Three foot switches control a folding machine. They stand under a hood as a loose unit that the operator puts anywhere along the machine's front. This part is the unit's floor.
- Hood: 410 mm wide outside, 196 mm deep at the roof and 183 mm at its foot, open to the front, joined to this part for good. The unit is lifted by a rod on the hood.
- Foot switches: three, 115 mm apart, the middle one central, their front ends 10 mm behind the hood's front edge. Each is 76 × 165 mm, with M5 threads in its sole on the centre line, 45 and 140 mm from its front end. The treadle begins at that front end.
- Two upright dividers stand between the switches.
- Two M5 × 6 cap screws go into this part from above, 192 mm to each side of the middle and 10 mm behind the hood's front edge.
- The unit lies on a flat workshop floor. It must not tip when a treadle is pressed at its front edge, and should not slide easily.
- 150 units a year.

A loose pedal unit stays put through its footprint and its weight. The base is a flat plate of S235, laser cut, 424 × 210 × 6 mm. It weighs 424 × 210 × 6 × 7.85 / 10⁶ = 4.2 kg and puts that weight right on the floor.

The plate stands out about 7 mm beyond the hood's roof all round, which gives the weld at the hood's foot a ledge. At the front this puts its edge 17 mm ahead of the treadles, so a foot on the very tip of one still presses inside the footprint and can't tip the unit.

The switches are screwed on from below through six 5.5 mm holes. These are countersunk on the underside, so that the plate lies flat; the countersinks take 2.9 of the 6 mm. M5 × 16 screws then reach 10 mm into the switches.

The corners are rounded to 5 mm, and there are two tapped M5 holes near the front corners.

The model, in FreeCAD:

```python
"""Pedal base."""

import FreeCAD as App
import Part
from FreeCAD import Vector

SIDES = (-1, 1)
PEDAL_BASE_T = 6
PEDAL_PITCH = 115
HOOD_W = 410
HOOD_L = 196
PEDAL_Y = 10
PEDAL_SCREWS_Y = (45, 140)
PEDAL_CORNERS = [(s * 192, 10) for s in SIDES]
CLEAR = {4: 4.5, 5: 5.5, 6: 6.6, 8: 9, 10: 11, 12: 13.5, 16: 18}


def drill(places, d, depth, countersink=None):
    """Cutters for holes going up from places, with any countersink at the bottom."""
    tools = []
    for p in places:
        tool = Part.makeCylinder(d / 2, depth, p)
        if countersink:
            tool = tool.fuse(Part.makeCone(countersink / 2, d / 2, (countersink - d) / 2, p))
        tools.append(tool)
    return tools


piece = Part.makeBox(HOOD_W + 14, HOOD_L + 14, PEDAL_BASE_T, Vector(-HOOD_W / 2 - 7, -7, -PEDAL_BASE_T))
upright = [e for e in piece.Edges if e.BoundBox.ZLength > PEDAL_BASE_T / 2]
piece = piece.makeFillet(5, upright)

screws = [Vector(k * PEDAL_PITCH, PEDAL_Y + y, -PEDAL_BASE_T) for k in (-1, 0, 1) for y in PEDAL_SCREWS_Y]
corners = [Vector(x, y, -PEDAL_BASE_T) for x, y in PEDAL_CORNERS]
piece = piece.cut(drill(screws, CLEAR[5], PEDAL_BASE_T, countersink=11.2))
piece = piece.cut(drill(corners, 5, PEDAL_BASE_T))

result = piece.removeSplitter()
Part.show(result)
```
